Users want to see through the lid of a centrifuge whether the rotor has stopped. Design the window.

The lid has a round recess, 46.4 mm across, at its crown; call its floor zero. The lid's skin stands about 0.5 mm above that floor at the recess's edge. A 38 mm hole goes down through it, and the material round the hole ends 5.6 mm below zero. An inner liner with a 37 mm opening lies 11 mm below zero, so nothing may hang lower. Above, 15 mm are free.

It is fitted from outside, before the liner goes in, and must not come out when wiped or pressed with a thumb. Cleaning is with 70 % ethanol. Assembly would like to do without screws or glue.

Clear polycarbonate is tough and elastic enough for snap legs, so window and fastening are one moulding with a polished tool.

The disc is 46 mm across and lies in the recess. It is domed at 68 mm radius, 5 mm high in the middle and 1 mm at the edge, so liquid runs off and a thumb presses on an arch. The underside is hollowed to an even 2 mm over the view.

Two legs, each 10 mm wide and 1.6 mm thick at the root, go down through the hole. Their barbs catch 5.75 mm below zero, which leaves 0.15 mm play under the 5.6 mm collar, and stand out 0.5 mm. Passing the hole bends them 0.45 mm. The legs are curved like the hole, so at the root their outer face lies 1.04 mm from the neutral line and their inner edges 1.3 mm: 3 x 1.04 x 0.45 / 5.75² gives about 4 % stretch outside, and 3 x 1.3 x 0.45 / 5.75² about 5 % squeeze at the inner edges. Polycarbonate yields at about 6 %, so this is just bearable for one fitting but not for many. The tips end 8 mm down, clear of the liner. A slide behind each barb forms it.

CAD program (build123d, mm):

```python
"""Port."""

from math import radians, tan
from build123d import *

PORT_R, PORT_HOLE_R, PORT_Z, PORT_H, PORT_DOME_R, PORT_COLLAR_Z = 23, 19, 193.6, 5, 68, 188
PORT_BARB_Z = PORT_COLLAR_Z - PORT_Z - 0.15
LOW = (Align.CENTER, Align.CENTER, Align.MIN)


def spun(*section):
    """A body of revolution about z through (r, z) corners; a corner in a list is the middle of an arc."""
    with BuildPart() as body:
        with BuildSketch(Plane.XZ):
            with BuildLine():
                ring = [*section, *section[:2]]
                for a, b, c in zip(ring, ring[1:], ring[2:]):
                    if isinstance(b, list):
                        ThreePointArc(a, tuple(b), c)
                    elif not isinstance(a, list):
                        Line(a, b)
            make_face()
        revolve(axis=Axis.Z)
    return body.part


def pegs(places, z, d, height, draft=1):
    """Bosses or cored holes, d across at z, that widen by their draft up or down from there."""
    with BuildPart() as cones:
        with Locations(*[Pos(x, y, z) * Rot(X=180 * (height < 0)) for x, y, *_ in places]):
            Cone(d / 2, d / 2 + abs(height) * tan(radians(draft)), abs(height), align=LOW)
    return cones.part


def block(width, y0, y1, z0, z1, draft=1, x=0):
    """A box that narrows by its draft from z0 toward z1."""
    with BuildPart() as box:
        with BuildSketch(Plane.XY.offset(z0)):
            with Locations((x, (y0 + y1) / 2)):
                Rectangle(width, y1 - y0)
        extrude(amount=z1 - z0, taper=draft)
    return box.part


def lens(r, inset):
    with BuildPart() as body:
        add(pegs([(0, 0)], 0, 2 * r, PORT_H + 1, -5))
        with Locations((0, 0, PORT_H - PORT_DOME_R)):
            Sphere(PORT_DOME_R - inset, mode=Mode.INTERSECT)
    return body.part


leg, catch = PORT_HOLE_R - 0.05, PORT_BARB_Z
with BuildPart() as port:
    add(spun((leg - 1.6, 0.5), (leg, 0.5), (leg, catch), (leg + 0.5, catch), (leg + 0.5, catch - 0.4), (leg - 0.4, catch - 2.2), (leg - 1.3, catch - 2.2)))
    add(block(10, -PORT_R, PORT_R, 1, catch - 3), mode=Mode.INTERSECT)  # two snap legs
    add(lens(PORT_R, 0) - lens(leg - 2, 2))

result = port.part
```
